Robot fingertips of hard printed nylon let a glass slip, so each one gets a grip pad. The tip has a flat seat, 17.3 mm long between two end walls, open at the sides and about 8 mm wide, and the pad is glued to it. On the eight fingers the wall toward the tip rises 1.97 mm from the seat, and the other less than 1 mm. A finger presses with 7 N, and a pinch between two pads should hold about 1 kg, dry and indoors. Pads wear and will be renewed. With ten on each robot, we need 300 a year.

Holding 10 N between two faces pressed with 7 N takes a friction of about 0.7. Rubber gives that on dry glass, and hard plastic does not.

The pad is 17 mm long, which leaves 0.15 mm at each end wall. The glue takes the push along the finger, 5 N on about 125 mm² or 0.04 MPa, and those walls stop a pad that creeps. It is 8 mm wide, as the seat is, and 3 mm thick, so it gives a little and spreads over a curved surface. On the fingers 2 mm is too thin: such a pad stands only 0.03 mm above the wall toward the tip, and with the first wear the glass rides on hard nylon there. At 3 mm the pad stands 1 mm clear of that wall. Corners of 3.5 mm make the ends nearly round, because a square corner is where a pad starts to peel.

A flat outline needs no mould. At 300 a year I cut it by laser from sheet, and a worn pad is cheap to replace.

The part in build123d (millimetres):

```python
"""Finger pad."""

import math
from build123d import *

PAD = 3  # thick enough to stand 1 mm clear of the seat's wall toward the tip
FINGER_PAD = (8, 17, 3.5)


def outline(points):
    """A sketch through corners (x, y), or (x, y, radius) where they are rounded."""
    stops = []
    for before, here, after in zip(points[-1:] + points[:-1], points, points[1:] + points[:1]):
        p = Vector(here[:2])
        a, b = (Vector(before[:2]) - p).normalized(), (Vector(after[:2]) - p).normalized()
        if len(here) < 3:
            stops.append([p])
            continue
        half = math.acos(a.dot(b)) / 2
        leg = here[2] / math.tan(half)
        stops.append([p + a * leg, p + (a + b).normalized() * (here[2] / math.sin(half) - here[2]), p + b * leg])
    return closed(stops)


def closed(stops):
    edges = []
    for here, after in zip(stops, stops[1:] + stops[:1]):
        edges += [Edge.make_three_point_arc(*here)] if len(here) == 3 else []
        edges += [Edge.make_line(here[-1], after[0])] if (here[-1] - after[0]).length > 1e-6 else []
    face = Face(Wire(edges))
    return face if face.normal_at().Z > 0 else -face


def box(x0, x1, y0, y1, radius=0):
    return outline([(x, y, radius)[:3 if radius else 2] for x, y in ((x0, y0), (x1, y0), (x1, y1), (x0, y1))])


def oblong(width, height, radius=0, x=0, y=0):
    return box(x - width / 2, x + width / 2, y - height / 2, y + height / 2, radius)


def along_z(faces, z0, z1, mode=Mode.ADD, at=Location()):
    """Extrudes sketches between two heights, at one place or several."""
    faces, places = faces if isinstance(faces, list) else [faces], at if isinstance(at, list) else [at]
    return extrude([place * Pos(0, 0, min(z0, z1)) * face for place in places for face in faces], abs(z1 - z0), mode=mode, clean=False)


size = FINGER_PAD

with BuildPart() as pad:
    along_z(oblong(*size), 0, PAD)

result = pad.part
```
